The first wrist body of a painting robot is turned by a pinion lying beside its axis. This hub takes the pinion's torque to the body, and a second sleeve turns inside it. Positions run backward from the body's end face.

- Body: face 168 mm across, with a recess 136 mm across and 4.5 mm deep.
- Pinion: 19 teeth, module 1.5, 78 mm off the axis, meshing from 62 to 80 mm.
- Outer bearing: 140 x 156 x 8 mm, from 20 to 28 mm. Its inner ring must be clamped.
- Inner bearing: 110 x 126 x 8 mm, from 0 to 8 mm, held endwise, with a 114 mm clip on the sleeve just behind it.
- Inner sleeve: 110 mm across, running on past the hub.
- A lip seal needs a 164 mm track from 2 to 7 mm.
- Another gear starts at 82 mm.
- Peak torque: 228 N m. Grease inside.
- One per robot, 400 a year.

The outer bearing and its nut have to slide on from the rear, so the outside steps down that way: 164 mm for the flange and seal, 140 for the bearing, an M138 x 1.5 thread for its clamping nut, and 130.5 over the teeth. The 85 teeth are cut on the hub itself. A separate gear would need a joint where there are only a few millimetres of wall.

The bore is 112 mm, 1 mm clear of the sleeve. That leaves 5.9 mm of steel under the tooth roots. I choose 42CrMo4, turned and hobbed, with induction-hardened teeth and ground seats. A groove between thread and teeth gives the hob room to run out.

A short spigot centres the hub in the body. Six M4 screws on a 77 mm radius carry the torque by friction; each needs 228 / (6 × 0.077 × 0.15) = 3.3 kN. A 4 mm dowel sets the angle. The inner bearing sits in the flange's bore, against a shoulder and behind a clip groove.

The part in build123d (millimetres):

```python
"""J4 gear hub. Outer sleeve: its ring gear turns the first wrist body. Z runs backward, and the body's end face lies at Z = 56."""

import math
from collections import namedtuple
from types import SimpleNamespace as Sizes
from build123d import *

CLEARANCE = {3: 3.4, 4: 4.5, 5: 5.5, 6: 6.6, 8: 9, 10: 11, 12: 13.5, 16: 17.5, 20: 22}
COUNTERBORE = {3: 6, 4: 7.5, 5: 9.5, 6: 11, 8: 14, 10: 17, 12: 20, 16: 26}
DRILL_POINT = 140
Z = Vector(0, 0, 1)
Holes = namedtuple("Holes", "spots along d depth thread pitch length seat_d seat_depth reamed", defaults=(0, 0, 0, 0, 0, False))


def sin(angle):
    return math.sin(math.radians(angle))


def cos(angle):
    return math.cos(math.radians(angle))


def cleared(spots, along, m, depth, sunk=0):
    """Clearance holes, counterbored if the heads are sunk."""
    return Holes([Vector(s) for s in spots], along, CLEARANCE[m], depth, seat_d=COUNTERBORE[m] if sunk else 0, seat_depth=sunk)


def plain(spots, along, d, depth, reamed=False):
    return Holes([Vector(s) for s in spots], along, d, depth, reamed=reamed)


def around(count, first=0):
    return [first + 360 * k / count for k in range(count)]


def ring(radius, angles, z=0, x=0):
    return [Vector(x + radius * cos(a), radius * sin(a), z) for a in angles]


def level(z):
    return Plane.XY.offset(z)


MAIN_SERVO = Sizes(name="Main", rating="AC servo motor 400 V 4.5 kW, 30 N m to 1430 rpm and constant power to 3600 rpm, with 24 V brake, absolute encoder and shaft seal, 142 flange", torque=(30, 65), amps=16,
                   size=142, waist=144, plate=14, pilot=130, pcd=165, bolt=10, stack=(196, 246, 284), shaft=28, key=(8, 7), hub=(6, 51), nut=(20, 32, 6), grams=(10500, 4800, 2300, 500))
ELBOW_SERVO = Sizes(name="J3", rating="AC servo motor 400 V 2.2 kW, 9.5 N m to 2200 rpm and constant power to 3600 rpm, with 24 V brake, absolute encoder and shaft seal, 104 flange", torque=(9.5, 21), amps=5,
                    size=104, waist=99, plate=11, pilot=95, pcd=115, bolt=8, stack=(142, 184, 214), shaft=19, key=(6, 6), hub=(5, 42), nut=(15, 25, 5), grams=(4000, 1700, 1100, 300))
WRIST_PLAY = 0.05
K5 = 0.007
SMALL_K5 = 0.005
N7 = 0.01
MAIN_STOP = Sizes(radius=194, head=(30, 26), shank=(28, 55), flats=20, cup=(25, 18, 43), floor=4, centre=13, screw=(6, 12), screw_kind="ISO4762")
ELBOW_STOP = Sizes(radius=144, head=(20, 20), shank=(18, 40), flats=14, cup=(16, 12, 18), floor=2, centre=11.5, screw=(5, 8), screw_kind="ISO7380")
BIG = Sizes(name="Main", rating="hollow cycloidal reducer 356 mm, 37:1, 3500 N m, with main bearings", grams=(22000, 27000, 2000), servo=MAIN_SERVO, module=2,
            carrier_r=135, case_r=152, flange_r=178, flange=(40, 66), back=92, case_bolt=(12, 50, 166), output_bolt=(16, 55, 108), output_dowel="Output dowel", seal=(308, 2.5),
            input_r=75, gear=(106, 126), gear_bolt=(8, 20, 62), deck=(130, 156), bearing=(80, 100, 10), tube=(65, 59), tube_bolt_r=44, lip_seal=(65, 85, 10),
            housing_r=216, mount_bolt=(12, 80, 197), mount_sunk=32, stop=MAIN_STOP, stop_angles=(90, 180), posts=[(-50, -28), (-160, 28)], drain_angle=90)
SMALL = Sizes(name="J3", rating="hollow cycloidal reducer 240 mm, 37:1, 1100 N m, with main bearings", grams=(7000, 8500, 800), servo=ELBOW_SERVO, module=1.5,
              carrier_r=90, case_r=101, flange_r=120, flange=(28, 46), back=66, case_bolt=(8, 35, 111), output_bolt=(10, 35, 72), output_dowel="Link diamond pin", seal=(204, 2),
              input_r=57, gear=(77, 92), gear_bolt=(6, 16, 47), deck=(95, 118), bearing=(60, 78, 10), tube=(48, 43), tube_bolt_r=34, lip_seal=(48, 62, 8),
              housing_r=156, mount_bolt=(10, 60, 140), mount_sunk=29, stop=ELBOW_STOP, stop_angles=(180,), posts=[(-46, -4)], drain_angle=60)
RING_MODULE = 1.5
RING_TEETH = 85
RING_TIP = RING_MODULE * (RING_TEETH + 2) / 2
RINGS = {"J4": (118, 136), "J5": (138, 148), "J6": (150, 160)}
SPUR_BACKLASH = 0.1
J4_FACE = 56
J4_BEARING = 76
J4_BOLT_R = 77
THIN = 8
WRIST_DOWEL = (4, 12)
PINION_BEARING = (15, 32, 9)
BEARINGS = {
    "Main gear bearing": ("deep-groove ball bearing 6816 C3", BIG.bearing, 150),
    "J3 gear bearing": ("deep-groove ball bearing 6812 C3", SMALL.bearing, 105),
    "Pinion bearing": ("sealed deep-groove ball bearing 6002-2RS C3", PINION_BEARING, 30),
    "J4 bearing": ("crossed-roller bearing RA14008", (140, 156, THIN), 190),
    "J5 bearing": ("crossed-roller bearing RA12008", (120, 136, THIN), 170),
    "J6 bearing": ("crossed-roller bearing RA9008", (90, 106, THIN), 120),
    "J5 sleeve bearing": ("crossed-roller bearing CRBS1108 with one-piece rings", (110, 126, THIN), 150),
    "Inner wrist bearing": ("thin-section four-point ball bearing K08008XP0", (80, 96, THIN), 100),
}
SLIDING, LIGHT = -0.005, 0.005
THIN_FITS = {"J4 bearing": (SLIDING, SLIDING), "J5 bearing": (SLIDING, SLIDING), "J6 bearing": (SLIDING, SLIDING), "J5 sleeve bearing": (LIGHT, SLIDING), "Inner wrist bearing": (SLIDING, LIGHT)}


def fits_of(name):
    """Interference on the radius, of a bearing's journal and seat; below zero it is play."""
    return THIN_FITS.get(name, (SMALL_K5, SLIDING) if name == "Pinion bearing" else (K5, N7))


def journal_of(name):
    """Radius of the journal in a bearing."""
    return BEARINGS[name][1][0] / 2 + fits_of(name)[0]


def seat_of(name):
    """Radius of the seat round a bearing."""
    return BEARINGS[name][1][1] / 2 - fits_of(name)[1]


def joined(arcs):
    edges = []
    for (start, middle, end), following in zip(arcs, arcs[1:] + arcs[:1]):
        if (end - start).length > 1e-4:
            edges.append(Edge.make_three_point_arc(start, middle, end))
        if (following[0] - end).length > 1e-4:
            edges.append(Edge.make_line(end, following[0]))
    return Face(Wire(edges))


def disc(radius, u=0, v=0):
    return Pos(u, v) * Face(Wire.make_circle(radius))


def broken(profile):
    """A profile's points (r, z); a third number chamfers that corner."""
    points = []
    for k, (r, z, *chamfer_size) in enumerate(profile):
        if not chamfer_size:
            points.append((r, z))
            continue
        for other in (profile[k - 1], profile[(k + 1) % len(profile)]):
            share = chamfer_size[0] / math.dist((r, z), other[:2])
            points.append((r + (other[0] - r) * share, z + (other[1] - z) * share))
    return points


def half_section(profile):
    return Face(Wire.make_polygon([(r, 0, z) for r, z in broken(profile)]))


def spun(profile):
    return Solid.revolve(half_section(profile), 360, Axis.Z)


def prism(face, plane, a, b):
    """The face carried from plane(a) to plane(b)."""
    return Solid.extrude(plane(a) * face, plane(b).origin - plane(a).origin)


def drill(patterns):
    """Cuts hole patterns into the part that is being built. Threads are plain, at their major diameter."""
    for h in patterns.values():
        steps = [(h.seat_d / 2, h.seat_depth)] * bool(h.seat_d) + [(h.thread / 2, h.length)] * bool(h.thread) + [(h.d / 2, h.depth)] * bool(h.d)
        profile, top = [(0, -0.5)], -0.5
        for radius, bottom in steps:
            profile += [(radius, top), (radius, bottom)]
            top = bottom
        cutter = spun(profile + [(0, h.depth + h.d / 2 * cos(DRILL_POINT / 2) / sin(DRILL_POINT / 2))])
        add([Plane(spot, z_dir=h.along) * cutter for spot in h.spots], mode=Mode.SUBTRACT)


def framed(outer, inner):
    return Face(outer.outer_wire(), [inner.outer_wire()])


def tooth_half_angle(module, teeth, radius, backlash):
    """Half the angle that a 20 degree involute tooth spans at this radius, in radians."""
    base = module * teeth / 2 * cos(20)
    involute = lambda a: math.tan(a) - a
    return (math.pi - backlash / module) / 2 / teeth + involute(math.radians(20)) - involute(math.acos(min(base / radius, 1)))


def spur_gaps(module, teeth, z0, z1, backlash=SPUR_BACKLASH):
    """What the hob takes from a blank. A tooth stands on +X."""
    root, tip = module * (teeth / 2 - 1.25), module * (teeth / 2 + 1) + 0.05
    start = max(root, module * teeth / 2 * cos(20))
    point = lambda k, hand, r: Vector(r, 0).rotate(Axis.Z, 360 * k / teeth + hand * math.degrees(tooth_half_angle(module, teeth, r, backlash)))
    arcs = []
    for k in range(teeth):
        flank = [[root] * 3] * (start > root) + [[start, (start + tip) / 2, tip]]
        arcs += [[point(k, -1, r) for r in radii] for radii in flank] + [[point(k, 1, r) for r in radii[::-1]] for radii in flank[::-1]]
    return prism(framed(disc(tip + 1), joined(arcs)), level, z0, z1)


def groove(r0, r1, z0, z1):
    return spun([(r0, z0), (r1, z0), (r1, z1), (r0, z1)])


J4_JOURNAL = journal_of("J4 bearing")
SLEEVE_SEAT = seat_of("J5 sleeve bearing")
KNUCKLE_PILOT = (68, 4.5)  # radius, depth
NUT_THREAD, NUT_LENGTH = (138, 1.5), 14
J4_THREAD_END = J4_BEARING + THIN + NUT_LENGTH
J4_HUB = [(SLEEVE_SEAT, J4_FACE - 4, 0.5), (KNUCKLE_PILOT[0] - WRIST_PLAY, J4_FACE - 4, 0.5), (KNUCKLE_PILOT[0] - WRIST_PLAY, J4_FACE), (82, J4_FACE, 0.3), (82, J4_FACE + 8, 0.8), (73, J4_FACE + 8), (73, J4_BEARING), (J4_JOURNAL, J4_BEARING), (J4_JOURNAL, J4_BEARING + THIN - 0.5, 0.4),
          (NUT_THREAD[0] / 2, J4_BEARING + THIN - 0.5), (NUT_THREAD[0] / 2, J4_THREAD_END, 1), (RING_TIP, J4_THREAD_END), (RING_TIP, RINGS["J4"][1], 0.5), (56, RINGS["J4"][1], 0.5), (56, J4_FACE + THIN + 3),
          (60.5, J4_FACE + THIN + 3), (60.5, J4_FACE + THIN), (SLEEVE_SEAT, J4_FACE + THIN)]
J4_HUB_GROOVES = [(61, RING_TIP, J4_THREAD_END, RINGS["J4"][0]), (67.7, NUT_THREAD[0] / 2, J4_BEARING + THIN - 0.5, J4_BEARING + THIN + 3.5), (64.5, 63, J4_FACE - 1.6, J4_FACE)]  # floor, mouth, from, to
J4_HUB_HOLES = {"body": cleared(ring(J4_BOLT_R, around(6, 30), J4_FACE), Z, 4, 9), "dowel": plain(ring(J4_BOLT_R, [120], J4_FACE), Z, WRIST_DOWEL[0], 9, reamed=True)}


def cut_grooves(grooves):
    add([groove(floor, mouth + math.copysign(0.5, mouth - floor), z0, z1) for floor, mouth, z0, z1 in grooves], mode=Mode.SUBTRACT)


with BuildPart() as hub:
    revolve(half_section(J4_HUB), Axis.Z)
    cut_grooves(J4_HUB_GROOVES)
    drill(J4_HUB_HOLES)
    add(spur_gaps(RING_MODULE, RING_TEETH, RINGS["J4"][0] - 1, RINGS["J4"][1] + 1), mode=Mode.SUBTRACT)

result = hub.part
```
